- Stands on the floor of a glass or steel bowl and carries a spinning whisk head with little friction.
- Fits the lower end of a steel tube, 5 mm outside and 4.2 mm bore, and must close it against food.
- Nothing else in the bore comes within 100 mm of the tube's end.
- Thrust is about 30 N in use and 100 N in abuse, at up to about 480 turns a minute, reversing on every stroke.
- The whisk may lean 10° from upright, and the tube's edge must not touch the floor.
- Wet food, dishwasher at 70 °C.
- Yearly need: 300,000.

Friction torque depends on how far from the axis the tip touches, so the end is a dome. It rises 1 mm over a 5 mm head, a radius of about 3.6 mm. At a 10° lean the contact moves only 3.6 × sin 10° = 0.6 mm off the axis, still well inside the dome.

The head is 1.5 mm high, which keeps the tube's edge off the floor, and it is flush with the tube's outside. The shank is 4.24 mm across for a 0.04 mm press in the bore, and 6 mm long. A tapered end leads it in. Once pressed home, it plugs the tube.

I make it from 304 wire, cold headed in one blow. The head is only 1.2 times the shank's diameter, and there is no undercut. The shank is knurled for grip, and the piece is tumbled and polished.

The part in OpenSCAD (millimetres):

```openscad
// Pivot tip. Its knurled shank is pressed into the shaft and plugs it.

$fn = 96;

SHEET = 0.4;  // wall of the shaft, the steel tube that the tip closes
STEEL_TIGHT = 0.04;
EDGE = 0.3;
SHAFT_D = 5;
TIP_H = 1.5;
TIP_DOME = 1;
TIP_SHANK = 6;
SHAFT_BORE = SHAFT_D - 2 * SHEET;

// Half section of the tip, from the dome's centre round to the end of the shank.
module tip_outline() {
    head = SHAFT_D / 2;
    shank = (SHAFT_BORE + STEEL_TIGHT) / 2;
    end = TIP_H + TIP_SHANK;
    dome_r = (head^2 + TIP_DOME^2) / (2 * TIP_DOME);
    dome_angle = asin(head / dome_r);
    steps = 24;

    polygon([
        for (i = [0:steps])
            let (a = dome_angle * i / steps)
            [dome_r * sin(a), dome_r * (1 - cos(a))],
        [head, TIP_H],
        [shank, TIP_H],
        [shank, end - 2 * EDGE],
        [shank - EDGE, end],
        [0, end]
    ]);
}

module tip() {
    rotate_extrude() tip_outline();
}

tip();
```
